A pool robot's brush is a PVC pipe, 63 mm outside and 57 inside, under a rubber sleeve that runs 3 mm past the pipe's end. This piece closes that end and lets the brush turn on a fixed acetal pin, 12 mm thick at its foot and 11.7 at its tip, which starts at a 15 mm collar 3.3 mm outside the pipe's end and reaches 11.7 mm into it, on the same axis. The brush turns at 99 rpm in chlorinated water, with up to 40 N across the pin when the robot is set down on its nose; the pipe must fill as the robot sinks and empty as it is lifted out. The yearly need is 100,000.

PVC is the natural choice, because solvent cement welds it to the pipe. A spigot 12 mm long fits the pipe's bore with 0.03 to 0.14 mm a side and gives the cement about 2,100 mm². That holds for a bore of 57 mm. Ordinary pipe is held to its outside and its least wall; with a wall of 3.5 mm its bore is only 56, and the spigot won't enter. So each end that measures less is bored out to 57.0 to 57.1 mm, 12.5 mm deep, before the plug is cemented in. A flange 3 mm thick and 62.4 across covers the pipe's end and fills the sleeve without stretching it further.

The pin runs in a bore right through the hub, which narrows from 12.3 mm at the collar to 12.04 at its inner end. The pin tapers too, so it keeps 0.3 mm of play or a little more all along. Over 14.7 mm of contact, 40 N makes 0.23 MPa, so no separate bush is needed at this low speed.

A closed pipe would hold about 0.3 litres of air and lift the robot's nose with 3 N. Six holes of 10 mm in a ring let water in and air out however the brush happens to stop, and drain it again.

Hub and spigot are separate thin rings on the flange, so the moulding has no thick middle, and it draws straight from the tool.

The part in build123d (millimetres):

```python
"""Idle plug. Z = 0 is the flange's outer face, 3 outside the pipe's end; the pipe lies toward -Z."""

import math
from build123d import *

WALL = 3
DRAFT = 0.7  # degrees
DOWN = (0, 0, -1)
PIPE_D = 63
PIPE_WALL = 3
PLUG_L = 15
PIN_D = 12
PLUG_HOLES, PLUG_HOLE_D, PLUG_HOLE_R = 6, 10, 20.5


def outline(points, plane=Plane.XY, corners=()):
    """A polygon on a plane; corners lists (index, radius)."""
    face = Face(Wire.make_polygon(points))
    for index, radius in corners:
        face = face.fillet_2d(radius, [face.vertices().sort_by_distance(points[index])[0]])
    return plane * (face if face.normal_at().Z > 0 else -face)


def facing(at, way, x_dir=None):
    return Plane(at, x_dir or ((0, 1, 0) if abs(way[0]) > 0.9 else (1, 0, 0)), way)


def cone(at, way, d, length, draft=DRAFT):
    """A round shape, d across at its foot, that narrows along way."""
    if not draft:
        return Solid.make_cylinder(d / 2, length, facing(at, way))
    return Solid.make_cone(d / 2, d / 2 - length * math.tan(math.radians(draft)), length, facing(at, way))


def bore(*sizes, **more):
    add(cone(*sizes, **more), mode=Mode.SUBTRACT)


def turned(profile, corners=(), mode=Mode.ADD):
    """Revolves a profile of (radius, height) about Z."""
    revolve(outline(profile, Plane.XZ, corners), Axis.Z, mode=mode)


def brush_plug():
    """A flange on the pipe's end, a spigot in it, a hub, and a ring of holes that let the pipe flood and drain however it stands."""
    r = PIPE_D / 2 - PIPE_WALL - 0.03
    turned([(0, 0), (PIPE_D / 2 - 0.3, 0), (PIPE_D / 2 - 0.3, -WALL), (r, -WALL), (r - 0.11, -PLUG_L), (r - 2.6, -PLUG_L), (r - 2.75, -WALL), (10, -WALL), (9.85, -PLUG_L), (0, -PLUG_L)])
    with PolarLocations(PLUG_HOLE_R, PLUG_HOLES):
        bore((0, 0, 0), DOWN, PLUG_HOLE_D, WALL, draft=0)


with BuildPart() as part:
    brush_plug()
    bore((0, 0, 0), DOWN, PIN_D + 0.3, PLUG_L, draft=0.5)

result = part.part
```
